A link beside a robot's lower arm keeps the wrist level by copying the turret's attitude to the elbow. Its two pivots are 1,000 mm apart, exactly as the arm's are. Each turns on a needle bearing with an outer ring 37 across and 17 wide, between thrust washers of 44. The gap between the neighbouring plates is 24 mm, of which the washers need 2 on each side. With the arm pressed deep into its front buffers, the line between the pivots passes 112 mm from the axis of a drum 200 across, which lies in the same plane. An emergency stop loads the link with 10 kN. Make 120 a year.

The gap less the washers leaves 20 mm, so the link is 20 mm 6061 plate, light because the arm carries it. A straight bar 30 high would come to 112 − 15 = 97 mm from the drum's axis and strike it. The bar is therefore set off by 20, away from the drum, and 17 mm stay clear.

The offset costs bending: 10 kN × 20 mm gives 67 MPa, plus 17 of direct pull, still far below yield. Pushed, with free ends, it would buckle sideways at about 14 kN; the washers steady it.

The eyes are 68 across, so the washers' rims are backed all round. Each bearing presses into a bore against a 1.5 mm shoulder and sits 1.5 below the other face.

The outline is laser-cut. Both eyes are then bored in one set-up, since an error in the 1,000 would tilt the carton.

The part in CadQuery (millimetres):

```python
"""Lower levelling rod."""

import math
import cadquery as cq

LOWER_ARM = 1000
TIGHT = 0.04
LEAD = 0.8                                       # lead-in chamfer
BREAK = 0.3                                      # chamfer on the cut edges that a hand meets
N4904 = (20, 37, 18)
ROD_T = 20
ROD_H = 30
ROD_EYE = 34
ROD_SHOULDER = 1.5
LOWER_ROD_SET = 20                               # clears the drum with the arm deep in its front buffers


def tangent(a, b):
    """The direction, in radians, of the normal where a belt runs from circle a to circle b."""
    dx, dy = b[0] - a[0], b[1] - a[1]
    return math.atan2(dy, dx) - math.acos(max(-1, min(1, (a[2] - b[2]) / math.hypot(dx, dy))))


def on(circle, angle):
    return circle[0] + circle[2] * math.cos(angle), circle[1] + circle[2] * math.sin(angle)


def belt(circles):
    """A closed belt that runs anticlockwise round circles (x, y, r); a negative r is a hollow."""
    outline = cq.Workplane("XY").moveTo(*on(circles[0], tangent(circles[-1], circles[0])))
    for before, circle, after in zip(circles[-1:] + circles, circles, circles[1:] + circles[:1]):
        start, end = tangent(before, circle), tangent(circle, after)
        sweep = (end - start) % math.tau if circle[2] > 0 else -((start - end) % math.tau)
        outline = outline.threePointArc(on(circle, start + sweep / 2), on(circle, end)).lineTo(*on(after, end))
    return outline.close()


def blend(radius, half, r):
    """How far along a bar of that half width a hollow of radius r lies, to meet a boss at the origin."""
    return math.sqrt((radius + r) ** 2 - (half + r) ** 2) + 1e-3


def cranked_rod(length, rise, h, eye):
    """The outline of a rod whose bar is set off from the line of its eyes."""
    high, low, r, knee = rise + h / 2, rise - h / 2, 50, 38
    x = blend(eye, -low, r) + 2
    return belt([(0, 0, eye), (x, low - r, -r), (length - x, low - r, -r), (length, 0, eye), (length - knee, high - r, r), (knee, high - r, r)])


length = LOWER_ARM
rise = LOWER_ROD_SET

eyes = [(0, 0), (length, 0)]
rod = (
    cranked_rod(length, rise, ROD_H, ROD_EYE)
    .extrude(ROD_T)
    .faces("|Z").edges().chamfer(BREAK)
    .faces(">Z").workplane(origin=(0, 0, ROD_T))
    .pushPoints(eyes)
    .cboreHole(N4904[1] - 6, N4904[1] - TIGHT, ROD_T - ROD_SHOULDER)
    .faces(">Z").edges(cq.selectors.RadiusNthSelector(0)).chamfer(LEAD)
)

result = rod
```
